When a drone's wing is pushed onto its joiners, a sprung slider in the wing should catch a pin on the fuselage by itself. Please design that pin.

Distances are from the fuselage's joint face, along the pin's axis. Behind the face there is an M4 threaded insert 8 mm long, in a hole 10 mm deep. The pin is fitted from the joint face and must be replaceable. The wing's own rib has a 6.6 mm hole for it.

The slider is 4 mm thick and lies 16 to 20 mm from the face when the wing is home. It has a 7 mm eye with 0.5 mm chamfers at both mouths. With no pin in place, the eye's lower edge rests 1.1 mm below the pin's axis, and the slider can be pushed down 2.2 mm from its locked position. There is free room to 28 mm.

The wing weighs about 1.1 kg, so 3 g pulls with 32 N. The joiners take all bending. It works outdoors; 600 a year.

The pin is round but for two spanner flats, so it is turned from bar, in stainless steel 303 because it stands bare in the weather and cuts freely.

The shank is 6 mm, an easy fit in the 6.6 mm hole. A 3 mm neck runs from 15.5 to 20.4 mm, so the 4 mm slider drops in with about half a millimetre to spare at each side. The step is 1.5 mm deep, and 1 mm of it still holds after the eye's chamfer. At 32 N the neck sees 32 / 7.1 = 4.5 MPa of tension. The slider bears on the head's lower side only, about 2.5 mm off the axis, which adds 32 x 2.5 / 2.65 = 30 MPa of bending. That makes about 35 MPa, far below the 190 MPa or so at which annealed 303 yields.

Ahead of the head a cone narrows to 0.8 mm over 5 mm. Its tip passes above the eye's resting edge and then pushes the slider down as the wing comes in.

The M4 stud is 9 mm long. A relief behind the shoulder, 3 mm across and 2 mm long, lets it seat flat on the insert. Two flats, 5 mm apart and 6 mm long, take a spanner when the wing is off.

The part in OpenSCAD (millimetres):

```openscad
// Lock pin. Origin at its shoulder; an M4 stud behind it; flats for a spanner, a neck and a lead-in cone ahead.

$fn = 96;

SIDES = [1, -1];  // of the pin, one for each flat
ROOT_X = 99;
LOCK_X = 115;
LOCK_T = 4;
LOCK_PIN_D = 6;
LOCK_NECK_D = 3;
LOCK_STUD = 9;
LOCK_FLATS = 5;
LOCK_FLATS_L = 6;

LOCK_NECK = [LOCK_X - ROOT_X - 0.5, LOCK_X - ROOT_X + LOCK_T + 0.4];
LOCK_PIN_L = LOCK_NECK[1] + 6;
LOCK_TIP_D = 0.8;

r = LOCK_PIN_D / 2;
neck = LOCK_NECK_D / 2;
eps = 0.01;

difference() {
    rotate_extrude()
        polygon([
            [0, -LOCK_STUD], [1.5, -LOCK_STUD], [2, 0.5 - LOCK_STUD], [2, -2], [1.5, -2], [1.5, 0],
            [r, 0], [r, LOCK_NECK[0]], [neck, LOCK_NECK[0]],
            [neck, LOCK_NECK[1]], [r, LOCK_NECK[1]], [r, LOCK_NECK[1] + 1],
            [LOCK_TIP_D / 2, LOCK_PIN_L], [0, LOCK_PIN_L]
        ]);

    for (side = SIDES)
        translate([-r, side > 0 ? LOCK_FLATS / 2 : -r - eps, -eps])
            cube([2 * r, r - LOCK_FLATS / 2 + eps, LOCK_FLATS_L + eps]);
}
```
